The outer end of our lathe spindle needs a handwheel. The turner uses it to rotate the work by hand and to slow it after switching off; it also acts as the nut that sets the bearings' end play, and must then stay exactly where it was set.

Datum is the end of the 31 mm sleeve that it pushes on. From there the spindle's M24 x 1.5 left-hand thread runs out 28 mm. The headstock's round boss, 56 across, ends 10 mm behind the datum, and fingers must not be trapped between it and the rim. Nothing limits the room outward. The spindle turns at up to 3,870 rpm. The setting must be lockable with a hex key from the side, without spoiling the thread. Dry workshop, bare hands, 3,000 wheels a year.

A hand brakes on this rim, so it has to be smooth, round and well balanced. I cast it in iron, turn it all over and chrome it. The 84 mm diameter gives a comfortable grip. At 3,870 rpm the rim runs at 17 m/s, which stresses iron by only about 2 MPa.

The M24 x 1.5 left-hand thread is 27 mm long, up to a shallow dish in the outer face. The hub is 40 mm across near the sleeve, and the wide rim starts 14 mm out. That leaves 24 mm to the headstock's boss for fingers.

Two M6 holes, 90° apart and 7 mm from the sleeve, take brass-tipped set screws. The brass grips the spindle's thread without marking it. At that place the hub wall is 8 mm, enough to hold the full length of an 8 mm screw, and the key reaches it beside the rim.

The model, in CadQuery:

```python
"""Spindle handwheel."""

import cadquery as cq

tail_thread_d = 24
wheel_hub = [(38, 0), (40, 1), (40, 11), (46, 14), (78, 14), (84, 17)]
wheel_rim = [(84, 31), (78, 34)]
wheel_dish = [(66, 34), (60, 27)]
wheel_screw_z = 7


def turned(outline):
    """Revolves an outline of (diameter, z) about z."""
    points = [(0, outline[0][1]), *outline, (0, outline[-1][1])]
    return (
        cq.Workplane("XZ")
        .polyline([(d / 2, z) for d, z in points])
        .close()
        .revolve(360, (0, 0, 0), (0, 1, 0))
    )


wheel_screw = (
    cq.Workplane("YZ", origin=(tail_thread_d / 2 - 2, 0, wheel_screw_z))
    .circle(6 / 2)
    .extrude(12)
)

wheel = (
    turned(wheel_hub + wheel_rim)
    .cut(turned(wheel_dish))
    .faces("<Z")
    .workplane(origin=(0, 0, 0))
    .hole(tail_thread_d)
)
for a in (0, 90):
    wheel = wheel.cut(wheel_screw.rotate((0, 0, 0), (0, 0, 1), a))

result = wheel
```
